We need 5,000 short shafts a year to take a belt's drive into a small strain wave reducer in a robot's wrist, at up to 5170 rpm and 0.96 N m peak. Measure from the inner face of the belt-side bearing: outwards, that bearing (10 mm bore) fills 0 to 5 mm and a pulley with an 8 mm bore, 4 mm long, sits from 6.5 to 10.5 mm, its belt centred at 6.3 mm and pulling sideways with 80 N. Inwards, the wave generator's 12 mm bore, which has a flat 5.2 mm from the axis, covers 0.5 to 16 mm and is locked by a set screw, and a second bearing, 10 mm bore and 4 mm wide, starts at 17 mm; the two bearings must hold the shaft endways without being preloaded.

The middle of the shaft is 12 mm, so its two shoulders face the two bearings and trap it between them. It is 16.8 mm long for a 17 mm space. That 0.2 mm of end play avoids preload.

The belt-side seat is 10 j5, 9.998 to 10.004 mm. In a bearing bore of 9.992 to 10 mm it lies between 0.002 mm loose and 0.012 mm tight. On average it presses by 0.005 mm, and some four fifths of that, 0.004 mm, comes off a normal radial clearance of 0.002 to 0.013 mm, so most bearings keep some play. The tightest pairs lose 0.010 mm, so a few bearings of small clearance can still run lightly preloaded. A seat of 10.011 mm would press by 0.011 to 0.019 mm and take 0.009 to 0.015 mm, and most bearings would run preloaded. The outer ring must not be squeezed as well, so the designer of its carrier is asked for a bore of 19 H7, 19 to 19.021 mm, instead of 18.989 mm. The belt always pulls the same way on that ring, so it needs no press. The inner journal is 9.98 mm and slides into its bearing at assembly. A flat 0.8 mm deep along the middle gives the set screw a square seat and carries the torque.

The pulley is pressed on a knurled 8.02 mm end, against a shoulder at 6.5 mm. Torsion there is 9.5 MPa. With the belt only 3.8 mm beyond the bearing's centre, 80 N bends the 10 mm seat by 0.3 N m, about 3 MPa.

Turned C45 with one milled flat and a ground belt-side seat is enough, blackened against rust.

The part in build123d (millimetres):

```python
"""J5 input shaft. The 3 mm long knurl under the pulley is not drawn."""

import math
from typing import NamedTuple
from build123d import *

WAYS = {"+X": (1, 0, 0), "-X": (-1, 0, 0), "+Y": (0, 1, 0), "-Y": (0, -1, 0), "+Z": (0, 0, 1), "-Z": (0, 0, -1)}


class Reducer(NamedTuple):
    """A strain wave unit of the high-torque series with its crossed roller bearing: output face at z = 0, input toward -z."""
    kind: str
    ratio: int
    limits: tuple  # mean and repeated peak torque, tilt on the bearing, all N m; input rpm
    hub: float
    hub_t: float
    hub_screws: tuple  # circle, number, thread
    dowels: tuple  # circle, number, diameter
    proud: float  # of the hub
    nose: float
    flange: float
    flange_at: float
    flange_t: float
    flange_screws: tuple
    back: float
    length: float
    cup: float
    shaft: float
    hollow: float
    grams: int
    pilot_bearing: tuple = ()  # in the hub, for the inner end of a belt-driven shaft

    @property
    def name(self):
        return "{}, {}:1, with crossed roller bearing, {} N m mean, {} N m peak, {} N m tilt, {} rpm".format(self.kind, self.ratio, *self.limits)

    @property
    def seat(self):
        return self.flange_at + self.flange_t


SHAFT_FLAT = 0.8
J5_PILOT_BEARING = (10, 15, 4)
END_PLAY = 0.2
GEAR17 = Reducer("strain wave reducer size 17", 80, (35, 56, 64, 7300), 48, 9, (32, 8, 4), (32, 2, 4), 2, 60, 74, 11, 4.5, (67, 12, 3), 60, 26.5, 43, 12, 0, 480, J5_PILOT_BEARING)
PRESS = 0.04
J5_SEAT_FIT = 0.001  # the middle of 10 j5, 9.998 to 10.004
FLOAT_FIT = 0.02


class Belt(NamedTuple):
    """An HTD belt between two pulleys of one size."""
    pitch: float
    teeth: int
    across: float
    span: float
    width: float
    groove: tuple  # radius, depth, radius at the tips


def tooth_arcs(belt, off=0):
    """A pulley's HTD outline, or a line so far outside it: the end and the radius of each arc, negative where it is hollow."""
    root, depth, tip = belt.groove
    rim = belt.across / 2
    hollow, crest = rim - depth + root, rim - tip
    half = math.degrees(math.acos((hollow ** 2 + crest ** 2 - (root + tip) ** 2) / (2 * hollow * crest)))
    lands = [Vector(rim + off, 0).rotate(Axis.Z, s * half) for s in (-1, 1)]
    flanks = [Vector(hollow, 0) + (land.normalized() * crest - Vector(hollow, 0)).normalized() * (root - off) for land in lands]
    one = ((lands[0], rim + off), (flanks[0], tip + off), (Vector(rim - depth + off, 0), off - root), (flanks[1], off - root), (lands[1], tip + off))
    return [(end.rotate(Axis.Z, 360 * k / belt.teeth), radius) for k in range(belt.teeth) for end, radius in one]


class Cut(NamedTuple):
    """Features cut from one way, at spots on the other two axes, between two levels on its own."""
    name: str
    kind: str  # face, pocket (size: length, width, corner), bore, seat (H7, with lead-in), hole, spot (flat drill), sink (pointed drill), pin (reamed), thread, teeth
    way: str
    spots: list
    size: float | tuple
    top: float
    floor: float
    belt: Belt | None = None  # that the teeth are for


PITCH = {2.5: 0.45, 3: 0.5, 4: 0.7, 5: 0.8, 6: 1, 8: 1.25, 10: 1.5, 12: 1.75}
LEAD_IN = 0.5
RUN_OUT = 2


def point(way, spot, level):
    return (*spot[:(k := "XYZ".index(way[1]))], level, *spot[k:])


def facing(way, spot, level, turn=0):
    """A place whose z points along the way."""
    return Plane(point(way, spot, level), (0, 1, 0) if way[1] == "X" else (1, 0, 0), WAYS[way]).location * Rot(0, 0, turn)


J5_OUT = -27.5
J5_PILOT_Y = J5_OUT - GEAR17.hub_t - 0.5
J5_BACK = J5_OUT - GEAR17.length


class Turned(NamedTuple):
    """Steps (diameter, from, to) along z, outside and inside; a fourth number is the diameter at the end of a cone."""
    outside: tuple
    inside: tuple = ()
    edge: float = 0.4

    def contour(self, inner=False):
        """Points (r, z) with z rising, and every free edge chamfered."""
        steps, out = (self.inside, -1) if inner else (self.outside, 1)
        points, ends = [], (self.outside[0][1], self.outside[-1][2])
        for k, (d, z0, z1, *cone) in enumerate(steps):
            free = [not cone and (out * (d - steps[j][0]) > 3 * self.edge if 0 <= j < len(steps) else z in ends) for j, z in ((k - 1, z0), (k + 1, z1))]
            points += [(d / 2 - out * self.edge, z0), (d / 2, z0 + self.edge)] if free[0] else [(d / 2, z0)]
            points += [(d / 2, z1 - self.edge), (d / 2 - out * self.edge, z1)] if free[1] else [((cone or [d])[0] / 2, z1)]
        return list(dict.fromkeys(points))


J5_STEP = J5_BACK + END_PLAY - J5_PILOT_Y
J5_SHAFT = Turned(((10 - FLOAT_FIT, J5_STEP - 4, J5_STEP), (GEAR17.shaft, J5_STEP, 0), (10 + J5_SEAT_FIT, 0, 6.5), (8 + PRESS / 2, 6.5, 10.5)), edge=0.3)
J5_SHAFT_CUTS = [Cut("generator flat", "pocket", "+X", [(0, -10.5)], (20, 20, 3), 7, GEAR17.shaft / 2 - SHAFT_FLAT)]


def drum(axis, spot, d, start, end, taper=0):
    """A cylinder along an axis; with taper (degrees) it narrows from start to end."""
    plane = Plane(facing(("+" if end > start else "-") + axis, spot, start))
    length = abs(end - start)
    return Solid.make_cone(d / 2, d / 2 - length * math.tan(math.radians(taper)), length, plane) if taper else Solid.make_cylinder(d / 2, length, plane)


def slab(axis, spot, size, start, end, taper=0):
    """A rounded rectangle (length, width, corner) drawn along an axis; with taper it narrows from start to end."""
    def outline(level, less):
        wire = Wire.make_rect(size[0] - 2 * less, size[1] - 2 * less)
        corner = min(size[2], min(size[:2]) / 2 - 0.01) - less
        return facing("+" + axis, spot, level) * (Face(wire).fillet_2d(corner, wire.vertices()).outer_wire() if corner > 0 else wire)
    if taper:
        return Solid.make_loft([outline(start, 0), outline(end, abs(end - start) * math.tan(math.radians(taper)))], ruled=True)
    return Solid.extrude(Face(outline(start, 0)), Vector(WAYS["+" + axis]) * (end - start))


def cutters(cut):
    axis, up = cut.way[1], 1 if cut.way[0] == "+" else -1
    if cut.kind == "teeth":
        arcs = tooth_arcs(cut.belt)
        edges = [Edge.make_three_point_arc(a, (a + b) / 2 + (b - a).cross(Vector(0, 0, 1)).normalized() * r * (1 - math.sqrt(1 - ((b - a).length / (2 * r)) ** 2)), b)
                 for (a, _), (b, r) in zip([arcs[-1], *arcs], arcs)]
        for k in range(0, len(edges), 5):
            a, b = arcs[k][0], arcs[k + 4][0]
            gap = Face(Wire([*edges[k + 1:k + 5], *Wire.make_polygon([b, b * 1.02, a * 1.02, a], close=False).edges()]))
            yield Pos(0, 0, cut.top) * Solid.extrude(gap, (0, 0, cut.floor - cut.top))
        return
    for spot in cut.spots:
        yield slab(axis, spot, cut.size, cut.top, cut.floor) if cut.kind in ("face", "pocket") else drum(axis, spot, cut.size, cut.top, cut.floor)
        if cut.kind == "thread":
            yield drum(axis, spot, cut.size - PITCH[cut.size], cut.floor, cut.floor - up * RUN_OUT * PITCH[cut.size])
        if cut.kind == "pin":
            yield drum(axis, spot, cut.size - 0.2, cut.floor, cut.floor - up)
        if cut.kind == "sink":
            yield drum(axis, spot, cut.size, cut.floor, cut.floor - up * 0.29 * cut.size, 59)
        if cut.kind == "seat":
            yield drum(axis, spot, cut.size + 2 * LEAD_IN, cut.top, cut.top - up * 2 * LEAD_IN, 45)


def machine(cuts):
    """Takes the features off the part that is being built."""
    for cut in cuts:
        add(list(cutters(cut)), mode=Mode.SUBTRACT, clean=False)


def spin(points, mode=Mode.ADD):
    """Revolves an outline (r, z) about Z in the part that is being built."""
    revolve(Face(Wire.make_polygon([(r, 0, z) for r, z in dict.fromkeys(points)])), Axis.Z, mode=mode)


shape = J5_SHAFT
cuts = J5_SHAFT_CUTS

outside, inside = shape.contour(), shape.contour(True)
closing = [] if inside and inside[0][1] == outside[0][1] else [(0, inside[0][1] if inside else outside[-1][1]), (0, outside[0][1])]
with BuildPart() as part:
    spin([*outside, *inside[::-1], *closing])
    machine(cuts)

result = part.part
```
